A robot's head turns 60 degrees each way, driven by a servo through a pair of spur gears, and this part is the gear on the head's side. The servo's brass pinion has 30 teeth of module 1, 20 degrees, 8 mm wide, on a shaft 45.2 mm from the neck axis; the head must turn at half its speed. Taking the top of the neck spindle's 44 mm flange as datum, a 21.9 mm pilot stands up through this part, and four M4 screws on a 17 mm radius pass down through it from the head's plate into that flange. The plate's underside is at 15 mm and sweeps over the pinion. A stop pin on the plate hangs down with its inner side at radius 36 mm. Peak torque is 3 N m. Indoors, dry; 150 a year.

Half speed from a 30 tooth pinion means 60 teeth, with a pitch diameter of 60 mm and a tip diameter of 62. The tips stay 5 mm inside the stop pin.

Peak torque puts 3 N m / 30 mm = 100 N on a tooth. Over 8 mm of width that is about 30 MPa at the root, so 6061-T6 is ample, and against brass it runs as an unlike pair. The blank is turned, then hobbed and drilled.

The teeth are 8 mm wide, like the pinion's. Above them a 46 mm boss carries on to 15 mm, so the gear is also the spacer under the head's plate and keeps that plate 7 mm clear of the pinion.

The 22 mm bore centres on the pilot, and four 4.5 mm holes let the screws clamp plate, gear and spindle in one stack. The teeth are thinned by 0.1 mm for backlash.

The part in CadQuery (millimetres):

```python
"""Neck gear."""

import math
import cadquery as cq


def on_circle(radius, *degrees):
    return [(radius * math.cos(math.radians(a)), radius * math.sin(math.radians(a))) for a in degrees]


COLLAR_TOP = 1410
HEAD_FLOOR = COLLAR_TOP + 3
CLEAR = {3: 3.4, 4: 4.5, 5: 5.5, 6: 6.6, 8: 9}  # clearance holes; a hole of the thread's own size is tapped
RIVET_NUT_HEAD = 1
SPINDLE_PILOT = 22
SPINDLE_SCREWS = on_circle(17, 45, 135, 225, 315)
GEAR_MODULE = 1
GEAR_BACKLASH = 0.1
GEAR_TEETH = 60
GEAR_Z = 1391
GEAR_W = 8
HEAD_PLATE_T = 6
HEAD_PLATE_Z = HEAD_FLOOR - RIVET_NUT_HEAD - HEAD_PLATE_T


def gear_outline(teeth):
    """Involute teeth of 20 degrees, the first on +x."""
    pitch = GEAR_MODULE * teeth / 2
    base, root, tip = pitch * math.cos(math.radians(20)), pitch - 1.25 * GEAR_MODULE, pitch + GEAR_MODULE

    def involute(r):
        a = math.acos(min(base / r, 1))
        return math.tan(a) - a

    def half(r):
        return (math.pi * GEAR_MODULE / 2 - GEAR_BACKLASH) / (2 * pitch) + involute(pitch) - involute(r)

    def spot(r, tooth, side):
        angle = math.tau * tooth / teeth + side * half(r)
        return (r * math.cos(angle), r * math.sin(angle))

    outline = cq.Workplane("XY").moveTo(*spot(root, 0, -1))
    for k in range(teeth):
        outline = (
            outline.threePointArc(spot(pitch, k, -1), spot(tip, k, -1))
            .lineTo(*spot(tip, k, 1))
            .threePointArc(spot(pitch, k, 1), spot(root, k, 1))
        )
        if k < teeth - 1:
            outline = outline.lineTo(*spot(root, k + 1, -1))
    return outline.close()


top = HEAD_PLATE_Z - GEAR_Z

gear = (
    gear_outline(GEAR_TEETH)
    .extrude(GEAR_W)
    .union(cq.Workplane("XY").circle(46 / 2).extrude(top))
    .cut(cq.Workplane("XY").circle(SPINDLE_PILOT / 2).extrude(top))
)

# hub rim and both ends of the bore
gear = gear.faces(">Z").edges().chamfer(0.5)
gear = gear.faces("<Z").edges(cq.selectors.NearestToPointSelector((0, 0, 0))).chamfer(0.5)

screws = cq.Workplane("XY").pushPoints(SPINDLE_SCREWS).circle(CLEAR[4] / 2).extrude(top)

result = gear.cut(screws)
```
